Between two microplates that face each other 4.8 mm apart, a conductor charged to 1.5 kV must hang in the middle and let droplets through along a straight line 103.5 mm long. Measured from the middle of that line, two insulating arms 12 mm thick carry it from below, with their inner ends 110 mm to each side and holes for M3x14 screws with 0.5 mm washers at 120 mm to each side and 5 mm either way across; the supply's ring terminal is screwed to an upright insulator face 170 mm to one side, 10 mm below the conductor's top; the insulator's edge above that face is rounded to a 3 mm radius. Plates pass above and below it, the air is damp, and 200 are made a year.

A thin flat strip leaves the most air to both plates. At 1.5 mm thick and centred in 4.8 mm, it has 1.65 mm on each side. Over the free 220 mm it sags only about 0.08 mm under its own weight. Stainless 304 keeps a clean conducting surface in damp air without plating.

The strip is 20 mm wide. Droplets fly through the middle one of three slots, 116 x 4 mm, which reaches about 6 mm past the end of their line on each side. The webs are 2 mm wide, more than the sheet's thickness, so they cut cleanly by laser.

The screws come from below: 14 - 0.5 - 12 leaves 1.5 mm, so they end flush in M3 threads in the strip and nothing stands up toward the upper plate. On one side the strip runs on and bends down 16 mm against the upright face, where a 3.4 mm hole takes the terminal's screw.

CAD program (build123d, mm):

```python
"""Grid."""

from functools import cache
from build123d import *

X, Y, Z = Vector(1, 0, 0), Vector(0, 1, 0), Vector(0, 0, 1)
CUT = Mode.SUBTRACT
CLEAR = {3: 3.4, 4: 4.5, 5: 5.5, 8: 9}


def pm(half, middle=0):
    return middle - half, middle + half


def grid(us, vs):
    return [(u, v) for u in us for v in vs]


BEND_R = 2
GRID_X = 170
GRID_T = 1.5
GRID_SPAN, GRID_SCREWS, TERMINAL_DROP = 220, grid(pm(120), pm(5)), 10


def on(point, way=Z, across=None):
    return Location(Plane(point, x_dir=across or (Y if way.X else X), z_dir=way))


def up(points, z):
    return [on((x, y, z)) for x, y in points]


def beside(points, x, side=1):
    return [on((side * x, y, z), X * side) for y, z in points]


def box(xs, ys, zs, mode=Mode.ADD):
    with Locations((min(xs), min(ys), min(zs))):
        Box(*(abs(b - a) for a, b in (xs, ys, zs)), align=Align.MIN, mode=mode)


def rect(us, vs, r=0, mode=Mode.ADD):
    with Locations((sum(us) / 2, sum(vs) / 2)):
        size = abs(us[1] - us[0]), abs(vs[1] - vs[0])
        RectangleRounded(*size, r, mode=mode) if r else Rectangle(*size, mode=mode)


def slab(plane, us, vs, r, thick, mode=Mode.ADD, taper=0):
    with BuildSketch(plane) as outline:
        rect(us, vs, r)
    extrude(outline.sketch, thick, taper=taper, mode=mode)


def holes(spots, d, depth=None):
    with Locations(*spots):
        Hole(d / 2, depth)


def pan(plane, us, vs, t, *flanges):
    """Sheet on the plane. A flange is (way in the plane, place of its outer face, height); corners stay open."""
    with BuildPart() as p:
        box(us, vs, (0, t))
        for way, face, high in flanges:
            edge = max(way.dot(Vector(u, v)) for u, v in grid(us, vs))
            span = vs if way.X else us
            middle = (Y if way.X else X) * (sum(span) / 2)
            face *= way.X + way.Y
            with BuildSketch(Plane(middle, x_dir=way, z_dir=way.cross(Z))) as section:
                Polygon((edge, 0), (face, 0), (face, high), (face - t, high), (face - t, t), (edge, t), align=None)
                fillet(section.vertices().sort_by_distance((face, 0, 0))[0], BEND_R + t)
                fillet(section.vertices().sort_by_distance((face - t, t, 0))[0], BEND_R)
            extrude(amount=(span[1] - span[0]) / 2, both=True)
    add(plane * p.part)


GRID_PLANE = Plane((0, 0, 0), x_dir=-X, z_dir=-Z)


@cache
def make_grid():  # droplets fly through its middle slot; the flange takes the terminal
    with BuildPart() as p:
        pan(GRID_PLANE, (-GRID_SPAN / 2 - 20, GRID_X - 5), pm(10), GRID_T, (X, GRID_X + GRID_T, 16))
        for y in (-6, 0, 6):
            slab(GRID_PLANE, pm(58), pm(2, y), 1, GRID_T, CUT)
        holes(up(GRID_SCREWS, 0), 3)
        holes(beside([(0, -TERMINAL_DROP)], 0), CLEAR[3])
    return p.part


result = make_grid()
```
